On a drone's foam control surfaces, the push of a servo's rod must become a turn about the hinge. One horn has to serve ailerons, elevators and rudder.

Datum, in mm: the hinge line, at the middle of the servo arm's thickness, 4 beside the rod; y aft, z away from the rod.

- The servo's arm is 16 long, and surface and servo are to turn by equal angles, up to 25° each way. The servo's axis lies at y −48, z −3.
- Rod: ⌀1.5 wire with a square bend, passing through along the hinge's direction and held by a clip. It fits a 2 mm thick eye.
- At its horn, the narrowest surface ends 46 behind the hinge. The horn is glued into its −z face.
- The servo stalls at 0.34 N m; the foam may see 0.2 MPa at most.
- Play at the surface as small as a free fit allows.
- Outdoors, −10 to 55 °C.
- Five per aircraft: 1,000 a year.

Equal angles need a parallelogram, so the eye sits at y 0, straight under the hinge line and 16 from it, like the servo's arm.

At the stall the rod pulls with 0.34 / 0.016 = 21 N square to the horn. The foam decides the foot's size. While the surface is in line, 30 wide and 20 long would do: 340 / (30 × 20² / 6) = 0.17 MPa.

Turned 25° away from the rod, though, the horn meets it 21° out of square, and 21 × tan 21° = 8 N also act along the horn. That is 17 ahead of the middle of a foot 20 long, which would press with (340 + 8 × 17) / 2000 + 8 / 600 = 0.25 MPa, a quarter over the limit. So the foot is 24 long, and its middle 19 behind the eye: (340 + 8 × 19) / 2880 + 8 / 720 = 0.18 MPa. It lies from y 7 to 31, inside the narrowest surface. The surfaces' designer is asked for pockets 24.4 long to take it, y 6.8 to 31.2.

The arm is 2 mm thick, to suit the clip, and broadens from the eye toward the foot. The eye has 2.4 mm of wall round its hole. The rod pulls hardest with the surface turned 25° toward it, 29° out of square: 21 / cos 29° = 24 N. The wire then bears on the eye with 24 / (1.5 × 2) = 8 MPa, little for PA12.

Foot and arm stand square to each other, which powder printing makes in one piece without a tool. The ⌀1.55 hole is drilled in a jig, because a printed one would be too loose or too tight.

The part in CadQuery (millimetres):

```python
"""Control horn. Built about the hinge line; its eye lies straight under it."""

import cadquery as cq

ARM = 16
ARM_THICK = 2
ROD_HOLE = 1.55  # drilled in horn and arm; it leaves a surface 0.4 degrees of play
HORN_FOOT = (30, 24, 7)  # wide, long, from the hinge: a stalled servo presses the foam with under 0.2 MPa, at full throw too

wide, long, start = HORN_FOOT
foot = cq.Workplane("XY", origin=(0, start + long / 2, -4.5)).rect(wide, long).extrude(3.5)
arm = (
    cq.Workplane("YZ")
    .polyline([(start, -4), (-1.5, -ARM + 2.5), (2, -ARM - 2.2), (start + long, -6), (start + long, -4)])
    .close()
    .extrude(ARM_THICK / 2, both=True)
)
eye = cq.Workplane("YZ", origin=(0, 0, -ARM)).circle(3.2).extrude(ARM_THICK / 2, both=True)
hole = cq.Workplane("YZ", origin=(0, 0, -ARM)).circle(ROD_HOLE / 2).extrude(ARM_THICK, both=True)

horn = foot.union(arm.union(eye)).cut(hole)

result = horn
```
